Sensor wires leave a motor through a hole in its aluminium end bell and go straight on through the floor of the box above. Something must guard them against the holes' edges.

- End bell: hole of 13 mm. Its wall is 12 to 17 mm thick below the joint, because the inside is curved. At the joint the hole has a pocket 17.5 mm across and 2.2 mm deep.
- Box floor: hole of 13.5 mm, 7.5 mm thick.
- The wires already carry a plug, 8 x 5 mm in section, which must pass.
- It must stay in place without tools once the box is screwed down.
- Up to 110 °C, with vibration.
- 800 a year.

The plug decides the bore. Its diagonal is √(8² + 5²) = 9.4 mm, so the bore is 10 mm. With an outside of 12.8 mm, to drop into the 13 mm hole, that leaves a wall of 1.4 mm.

PTFE stands 110 °C with ease and is smooth against wire insulation. At 800 a year the bush is turned from bar, with no mould to pay for.

A collar 17 mm across and 2 mm thick lies in the pocket, and the box traps it there. The pocket is 0.2 mm deeper than the collar, so the bush never holds the joint open.

Below the collar's top the bush is 17 mm long, to line the end bell's curved wall. Above it 9 mm reaches through the box floor and stands just over 1 mm proud. The lower mouth has a 0.5 mm chamfer inside, where the wires turn in.

The part in CadQuery (millimetres):

```python
"""Signal bush."""

import cadquery as cq

BOX_AT = 441
BOX_FLOOR = 7.5
SIGNAL_WAY = (500 - BOX_AT, 25, 13)
BUSH_WALL, BUSH_RIM, BUSH_RIM_T, BUSH_PLAY, BUSH_TOP = 1.5, 2, 2, 0.2, BOX_FLOOR + 1.5  # their collars lie between end bell and box
SIGNAL_BUSH_L = 17


def bush_section(d, length):
    """Outside and inside of a bush for a hole of d, from its tip up; z = 0 is the top of its collar."""
    r, collar, bore = (d - BUSH_PLAY) / 2, d / 2 + BUSH_RIM, d / 2 - BUSH_WALL
    return ([(r - 0.4, -length), (r, 0.8 - length), (r, -BUSH_RIM_T), (collar, -BUSH_RIM_T), (collar, 0), (r, 0), (r, BUSH_TOP)],
            [(bore + 0.5, -length), (bore, 0.5 - length), (bore, BUSH_TOP)])


d = SIGNAL_WAY[2]
length = SIGNAL_BUSH_L

outside, inside = bush_section(d, length)
result = (
    cq.Workplane("XZ")
    .polyline(outside + inside[::-1])
    .close()
    .revolve(360, (0, 0, 0), (0, 1, 0))
)
```
